A ward cart's shelves hang between two upright panels. This is the front one, which also carries a bottle box. Datum: middle of its foot, x to the right, y up.

- Foot: let 3 mm into the deck over 570 mm, screwed from below at x ±75 and ±220. Kerbs end against the back at x ±269, y 18.
- Middle shelf: 12 mm thick, 450 mm wide, top at y 327, screwed at x ±209. It brings 49 N.
- Top shelf: 9 mm thick, 344 mm wide, top at y 618, level with the panel's top, screwed at x ±145. Another board stands on this joint.
- Box in front: M4 screws at x -146 and 0, y 589, and two more in the board above. Its lead's plug needs a 26 mm hole at (0, 563).
- Cable ducts on the back: small screws at x ±22, y 18.5, 299.5, 342.5 and 525; at x ±30, y 555.5 and 593.5. None may show in front.
- 20 a year; the maker has no moulds.

The panel's outline comes from what it joins: 570 mm at the foot, 344 mm at the top, with straight edges between. At the middle shelf it is about 450 mm wide, so that shelf ends flush with it.

It is 9 mm plywood, routed and painted. A flat board needs no mould, and 20 a year would not pay for one. The shelves are let 3 mm into its back, where 6 mm of wood remains. Shelf loads then rest on wood: 49 N on 450 x 3 mm is next to nothing, and the screws only pull the glued joints shut. The middle groove is 12.4 mm high, for the board's tolerance.

Duct pilots stop 6.5 mm deep, 2.5 mm short of the front. The foot's pilots run 17 mm up the middle of the edge. Box holes are 5.5 mm for M4, because the other two screws lie across a glued joint.

The part in CadQuery (millimetres):

```python
"""Front panel."""

import cadquery as cq

BASE_W = 570
SKIRT_T = 6
DECK_Z, PLY = 200, 12  # PLY: deck and middle shelf
TUBE = 20
POST_X = BASE_W / 2 - SKIRT_T - TUBE / 2
PANEL_T = 9
GROOVE, DADO, WOOD_FIT = 3, 3, 0.4
FOOT_Z = DECK_Z - GROOVE
SHELF_Z = 524
TRAY_Z = 815
PANEL_H = TRAY_Z - FOOT_Z
SHOULDER_W = 344
KERB_H = 30
SHELF_SCREW_X, TRAY_SCREW_X = 209, 145
FOOT_SCREW_X = (-220, -75, 75, 220)
FINE_PILOT_DEPTH = 17
WOOD_SCREW, FINE_SCREW = (3.2, 6, 2.1), (2.7, 5, 1.8)  # clearance, head and pilot of the 3 and the 2.5 mm screw
DUCT_FOOT = 28
DUCT_GAP = 0.5
COVER_FOOT = 36
COVER_L = 68
DUCT_SCREW = (3.2, 2)
DUCT_PILOT_DEPTH = 6.5
DUCT_SCREW_IN = (6, 15)
COVER_Z = TRAY_Z - PANEL_T - DUCT_GAP - COVER_L
LOWER_DUCT_L, UPPER_DUCT_L = SHELF_Z - PLY - DECK_Z - 2 * DUCT_GAP, COVER_Z - SHELF_Z - 2 * DUCT_GAP
DUCTS = [(DECK_Z + DUCT_GAP + LOWER_DUCT_L / 2, LOWER_DUCT_L, DUCT_FOOT), (SHELF_Z + DUCT_GAP + UPPER_DUCT_L / 2, UPPER_DUCT_L, DUCT_FOOT), (COVER_Z + COVER_L / 2, COVER_L, COVER_FOOT)]
BOX_X = -108
BOX_Z = 740
BOX_SCREWS = [(x, z) for x in (-38, 108) for z in (46, 135)]
BOX_LEAD = (-BOX_X, 20)
PANEL_LEAD_HOLE = 26
LOOSE = {3: 4, 4: 5.5, 5: 6.5}  # where a pattern crosses bends or glued joints
SIDES = (-1, 1)


def foot_holes(length, foot):
    """In the feet of a duct, across and along from its middle."""
    return [(a * (foot - DUCT_SCREW_IN[0]), b * (length / 2 - DUCT_SCREW_IN[1])) for b in SIDES for a in SIDES]


DUCT_SCREWS = [(x, z + y - FOOT_Z) for z, length, foot in DUCTS for x, y in foot_holes(length, foot)]
HOUSINGS = [(SHELF_Z, PLY), (TRAY_Z, PANEL_T)]  # top face and thickness of the shelves
PANEL_SCREWS = [(s * x, z - FOOT_Z) for x, z in ((POST_X, DECK_Z + KERB_H / 2), (SHELF_SCREW_X, SHELF_Z - PLY / 2)) for s in SIDES]
PANEL_TOP_SCREWS = [(s * TRAY_SCREW_X, PANEL_H - PANEL_T / 2) for s in SIDES]
PANEL_BOX_SCREWS = [(BOX_X + x, BOX_Z + z - FOOT_Z) for x, z in BOX_SCREWS if BOX_Z + z < TRAY_Z]
PANEL_LEAD = (0, BOX_Z + BOX_LEAD[1] - FOOT_Z)
PANEL_PILOTS = [(x, 0) for x in FOOT_SCREW_X]

holes = [(PANEL_BOX_SCREWS, LOOSE[4], PANEL_T), ([PANEL_LEAD], PANEL_LEAD_HOLE, PANEL_T)]

panel = (
    cq.Workplane("XY")
    .polyline([(-BASE_W / 2, 0), (BASE_W / 2, 0), (SHOULDER_W / 2, PANEL_H), (-SHOULDER_W / 2, PANEL_H)])
    .close()
    .extrude(PANEL_T)
)
for z, t in HOUSINGS:
    housing = cq.Workplane("XY").box(BASE_W, t + WOOD_FIT, DADO, centered=(True, False, False))
    panel = panel.cut(housing.translate((0, z - t - FOOT_Z, 0)))
for spots, (clear, head, _) in ((PANEL_SCREWS, WOOD_SCREW), (PANEL_TOP_SCREWS, FINE_SCREW)):
    panel = (
        panel.faces(">Z")
        .workplane(origin=(0, 0, PANEL_T))
        .pushPoints(spots)
        .cskHole(clear, head, 90, PANEL_T)
    )
panel = (
    panel.faces("<Y")
    .workplane(origin=(0, 0, PANEL_T / 2))
    .pushPoints(PANEL_PILOTS)
    .hole(FINE_SCREW[2], FINE_PILOT_DEPTH)
)
for spots, d, depth in [(DUCT_SCREWS, DUCT_SCREW[1], DUCT_PILOT_DEPTH), *holes]:
    panel = panel.cut(cq.Workplane("XY").pushPoints(spots).circle(d / 2).extrude(depth))

result = panel
```
